This part joins a laser welding head to its exchangeable nozzle tip, and leads beam and argon down to it. The datum is the underside of the head's lens block, 48 mm square.

- The block has an M24×1 thread, 12 mm deep, round the beam's axis. Argon at 0.1 bar enters the bore through a 4.2 mm hole centred 18 mm above the datum, which must stay open.
- The tip seats on a flat face 93 mm below the datum. Its shoulder is 33 mm across, and its M20×1 male thread reaches 9 mm into the part.
- The beam is at most 8 mm wide here, and swings a little from side to side.
- Spatter and heat rise from the weld. The tip is unscrewed often, by hand.
- The robot carries the part at the end of its arm, so it should be light.
- 300 a year.

Everything here lies round one axis, so the tube is turned from 6061-T6 bar, which is light and carries heat up from the tip.

The upper spigot is M24×1 and 10 mm long, so it ends well below the argon hole. A relief at its root lets the 35 mm shoulder close flat on the block. The lower end has an M20×1 thread 11 mm deep, enough for the tip's 9 mm, and a 33 mm face that matches the tip's shoulder. Both joints close on flat faces.

A straight 19 mm bore gives the 8 mm beam more than 5 mm on every side and lets the argon pass slowly. The thinnest wall is 1.7 mm, at the upper thread's relief; the body below the spigot has 6 mm or more. Outside, the diameter steps from 35 to 34 to 33 mm, with two 2 mm grooves at the steps. The tube is tumbled and anodised.

CAD program (CadQuery, mm):

```python
"""Nozzle tube. z = 0 is the datum, the block's underside, and z runs down toward the tip."""

import cadquery as cq

NOZZLE_TUBE = 93
TUBE_SCREW = 24
TIP_SCREW = 20
FINE = 1
EDGE = 0.3


def groove(d, root, low, high):
    return (
        cq.Workplane("XY", origin=(0, 0, low))
        .circle((d + 1) / 2)
        .circle(root / 2)
        .extrude(high - low)
    )


BORE = TIP_SCREW - FINE
NOZZLE_TUBE_PROFILE = [
    (BORE / 2 + EDGE, -10),
    (TUBE_SCREW / 2 - EDGE, -10),
    (TUBE_SCREW / 2, -10 + EDGE),
    (TUBE_SCREW / 2, 0),
    (35 / 2 - EDGE, 0),
    (35 / 2, EDGE),
    (35 / 2, 20),
    (34 / 2, 20),
    (34 / 2, 40),
    (33 / 2, 40),
    (33 / 2, NOZZLE_TUBE - EDGE),
    (33 / 2 - EDGE, NOZZLE_TUBE),
    (BORE / 2, NOZZLE_TUBE),
    (BORE / 2, -10 + EDGE),
]
TUBE_RINGS = [(35, 31, z, z + 2) for z in (20, 40)]
TUBE_RELIEF = (22.4, -2, 0)
TIP_THREAD = 11

tube = (
    cq.Workplane("XZ")
    .polyline(NOZZLE_TUBE_PROFILE)
    .close()
    .revolve(360, (0, 0), (0, 1))
)
tube = tube.cut(groove(TUBE_SCREW, *TUBE_RELIEF))
for sizes in TUBE_RINGS:
    tube = tube.cut(groove(*sizes))
tube = tube.cut(
    cq.Workplane("XY", origin=(0, 0, NOZZLE_TUBE - TIP_THREAD))
    .circle(TIP_SCREW / 2)
    .extrude(TIP_THREAD)
)

result = tube
```
